Close the left end of the adhesive hopper so that the mortar slides into the pump trough.

Heights count from the top of the pump's flange plate, which is 8 mm thick. The hopper's left edge is 168 mm beyond that plate's inner face, and its rim is at 256 mm. A 20 mm square stainless tube runs along the outside of the left edge, its top level with the rim.

The hopper's inside section is the same all along. Measured forward from the trough's rear wall:

- Front wall: 168 mm at height 0, 239 at 101, 367 at 226, then upright.
- Rear wall: 0 up to height 22, back to -164 at 121, then upright.

Mortar weighs about 1.8 kg a litre and may fill the hopper to the rim. It is alkaline, sets hard, and is scraped and hosed out daily. The joint must be tight up to the rim. 100 robots a year, one each.

Mortar must not rest on a ledge at this end, so one flat sheet runs straight from the pump's plate to the hopper's left edge. That makes it 57° steep, with no fold to clean. It is laser-cut from 2 mm 304, which stands wet mortar without paint, and welded in all round.

The outline is the hopper's inside section, stretched along the slope by 1/sin 57°. It is 168 mm wide at the foot, 531 mm at the top and 303 mm long. The foot lands on the 8 mm thickness of the pump's plate, and the top ends 2 mm below the rim. Three of the corners are rounded by 6 mm.

The top edge reaches the hopper's left edge and is welded to the tube all along, which makes it tight. For that the slope runs 166 mm over its rise of 254 mm. A run of 162.7 mm would stop 3.3 mm short, and mortar filled to the rim would run down behind the sheet through the slit beside the tube.

The hardest-loaded strip is at height 121, about 423 mm across under 135 mm of mortar, or 2.4 kPa. Taken as a simple beam it sees 0.0024 x 423²/8/0.667 = 80 MPa. The welded edges lower that.

The part in build123d (millimetres):

```python
"""Hopper slope, drawn flat as it is cut.

y runs up the slope from the foot, and x runs forward, with the trough's rear wall at x = 366. The mortar lies on the face at z = 2.
"""

import math
from build123d import *

WALL = 2
HOPPER_X, HOPPER_Y, HOPPER_TOP = (-735, -200), (-228, 371), 711
TROUGH_Y, TROUGH_TOP, TROUGH_R = (-60, 299), 455, 58
PUMP_X, PUMP_Z, PUMP_PLATE = -422, 393, 8
ADD = Mode.ADD
WAY = {"+x": (1, 0, 0), "-x": (-1, 0, 0), "+y": (0, 1, 0), "-y": (0, -1, 0), "+z": (0, 0, 1), "-z": (0, 0, -1)}


def middle(span):
    return (span[0] + span[1]) / 2


def across(axis, at):
    return {"x": Plane.YZ.offset(at), "y": Plane.XZ.offset(-at), "z": Plane.XY.offset(at)}[axis]


def prism(axis, span, corners, mode=ADD):
    """Extrudes an outline along an axis; a corner's third number is its radius."""
    with BuildSketch(across(axis, span[0])) as section:
        Polygon(*[corner[:2] for corner in corners], align=None)
        for u, v, radius in (corner for corner in corners if len(corner) == 3 and corner[2]):
            fillet(section.vertices().sort_by_distance((u, v, 0))[0], radius)
    extrude(section.sketch, amount=span[1] - span[0], dir=WAY["+" + axis], mode=mode)


def faces_of(line, thickness):
    """Both faces of sheet that is bent along a line, with the metal on the line's left. A corner's third number is its inside radius, else one thickness."""
    points = [Vector(*corner[:2]) for corner in line]
    ways = [(b - a).normalized() for a, b in zip(points, points[1:])]
    near, far = [], []
    for corner, point, before, after in zip(line, points, [ways[0], *ways], [*ways, ways[-1]]):
        mitre = (before + after).rotate(Axis.Z, 90) * (thickness / (1 + before.dot(after)))
        inside, turn = corner[2] if len(corner) == 3 else thickness, before.cross(after).Z
        radii = (0, 0) if abs(turn) < 1e-6 else (inside + thickness, inside) if turn > 0 else (inside, inside + thickness)
        near.append((point.X, point.Y, radii[0]))
        far.append((point.X + mitre.X, point.Y + mitre.Y, radii[1]))
    return near, far


TROUGH_LEAN = math.radians(35)


def trough_front(z):
    """The outside of the trough's leaning wall."""
    return PUMP_X - TROUGH_R / math.cos(TROUGH_LEAN) - (z - PUMP_Z) * math.tan(TROUGH_LEAN)


TROUGH_BACK = PUMP_X + TROUGH_R
TROUGH_APEX = PUMP_Z - (TROUGH_R + TROUGH_R / math.cos(TROUGH_LEAN)) / math.tan(TROUGH_LEAN)
HOPPER_LINE = [(HOPPER_X[0], HOPPER_TOP), (HOPPER_X[0], 680), (trough_front(555), 555), (TROUGH_BACK, TROUGH_APEX, TROUGH_R - WALL), (TROUGH_BACK, 476), (HOPPER_X[1], 575), (HOPPER_X[1], HOPPER_TOP)]
STATOR_PLATE_Y = (TROUGH_Y[0] - PUMP_PLATE, TROUGH_Y[0])


def funnel(face):
    """The outline of the funnel above the trough, along the shell's outer (0) or inner (1) face."""
    line = faces_of(HOPPER_LINE, WALL)[face]
    return [*line[:3], (trough_front(TROUGH_TOP) + face * WALL / math.cos(TROUGH_LEAN), TROUGH_TOP, 0), (TROUGH_BACK - face * WALL, TROUGH_TOP, 0), *line[4:]]


BAFFLE_FOOT = (middle(STATOR_PLATE_Y) + 2, TROUGH_TOP)
BAFFLE_SLOPE = math.atan2(HOPPER_TOP - 2 - TROUGH_TOP, BAFFLE_FOOT[0] - HOPPER_Y[0])  # the top edge reaches the hopper's left edge, and is welded to the tube there

with BuildPart() as slope:
    prism("z", (0, WALL), [(-x, (min(z, HOPPER_TOP - 2) - TROUGH_TOP) / math.sin(BAFFLE_SLOPE), 6 * (0 < k < 7 and k not in (3, 4, 5))) for k, (x, z, _) in enumerate(funnel(1))])

result = slope.part
```
